This is the hood over one rubber track of an outdoor robot. It keeps hands off the track and mud off the deck.

Positions are from the floor, the robot's centre line and the hull's middle.

- Track: from 187 to 337 mm off the centre line. Over the tread it runs round a front wheel of 99 mm radius, 258 mm ahead and 230 mm up, and a rear one of 99 mm radius, 374 mm behind and 99 mm up.
- Keep at least 10 mm from the tread, for mud.
- The hull's side stands 170 mm off the centre line.
- An inner wall and an outer skirt, both 2 mm aluminium sheet, follow the hood's underside and are joined to its two long edges.
- Room: 400 mm off the centre line, 450 mm ahead, 500 mm behind, 400 mm up.
- It lifts off upward with the track in place.
- Load: its own weight and mud, at 3 g.
- 60 a year.

A long hood with one constant section suits folded sheet; at 60 a year a pressing tool would never pay. I use 2 mm 5052, which bends well and welds to the aluminium wall and skirt.

The strip is 180 mm wide, from the hull's side to 350 mm off the centre line, so it covers the track with 13 mm to spare outside. Five flats and four bends follow the track: a short lip under the nose, a sloping front, a level top at 346 mm, a slope down to the rear and a short tail.

The top's underside lies at 344 mm and the tread's highest point at 329 mm, which leaves 15 mm. The front lip's lower edge keeps about the same distance. That lip ends 8 mm ahead of the track's foremost point, so the hood still lifts straight up. The bends have a 16 mm inner radius and are pressed with a radius punch, from the ends inward.

The model, in build123d:

```python
"""Fender. x = 0 is the middle of the strip's width, 260 mm off the robot's centre line; y runs to the rear from the hull's middle, and z up from the floor."""

from functools import cache
from build123d import *

SHEET = 2
HULL_IN, PLATE = 166, 4  # inner face of a side plate, its thickness
HULL_OUT = HULL_IN + PLATE
FENDER_OUT, FENDER_TOP, FENDER_R = 350, 346, 16
FENDER_TAIL = [(470, 244), (470, 204)]
FENDER = [(-367, 189), (-405, 254), (-335, FENDER_TOP), (335, FENDER_TOP), *FENDER_TAIL]
Z = Vector(0, 0, 1)


def outline(points, radius=0, plane=Plane.XY):
    """A closed outline, with one radius or a radius for each corner."""
    radii = radius if isinstance(radius, (list, tuple)) else [radius] * len(points)
    with BuildSketch(plane) as sketch:
        with BuildLine():
            Polyline(*points, close=True)
        make_face()
        for point, r in zip(points, radii):
            if r:
                fillet(sketch.vertices().sort_by_distance((*point, 0))[0], r)
    return sketch.sketch


def inset(points, by, closed=False):
    """The same line moved to its right; by is one distance, or one for each side."""
    pairs = list(zip(points, points[1:] + points[:closed]))
    lines = []
    for (a, b), d in zip(pairs, by if isinstance(by, (list, tuple)) else [by] * len(pairs)):
        way = (Vector(b) - Vector(a)).normalized()
        lines.append((Vector(a) + way.cross(Z) * d, Vector(b) + way.cross(Z) * d, way))
    met = [p + u * ((q - p).cross(v).Z / u.cross(v).Z) for (p, _, u), (q, _, v) in zip(lines[-1:] * closed + lines, lines[1 - closed:])]
    return [(p.X, p.Y) for p in (met if closed else [lines[0][0], *met, lines[-1][1]])]


def turns_right(points):
    return [(Vector(b) - Vector(a)).cross(Vector(c) - Vector(b)).Z < 0 for a, b, c in zip(points, points[1:], points[2:])]


def folded(points, t, r):
    """The section on YZ of a folded sheet that lies to the right of the line; r is the inner radius, or one for each bend."""
    bends = list(zip(r if isinstance(r, (list, tuple)) else [r] * len(points), turns_right(points)))
    radii = [0, *(r + t * right for r, right in bends), 0, 0, *(r + t * (not right) for r, right in bends[::-1]), 0]
    return outline(points + inset(points, t)[::-1], radii, Plane.YZ)


@cache
def make_fender():
    with BuildPart() as part:
        extrude(folded(FENDER, SHEET, FENDER_R), (FENDER_OUT - HULL_OUT) / 2, both=True)
    return part.part


result = make_fender()
```
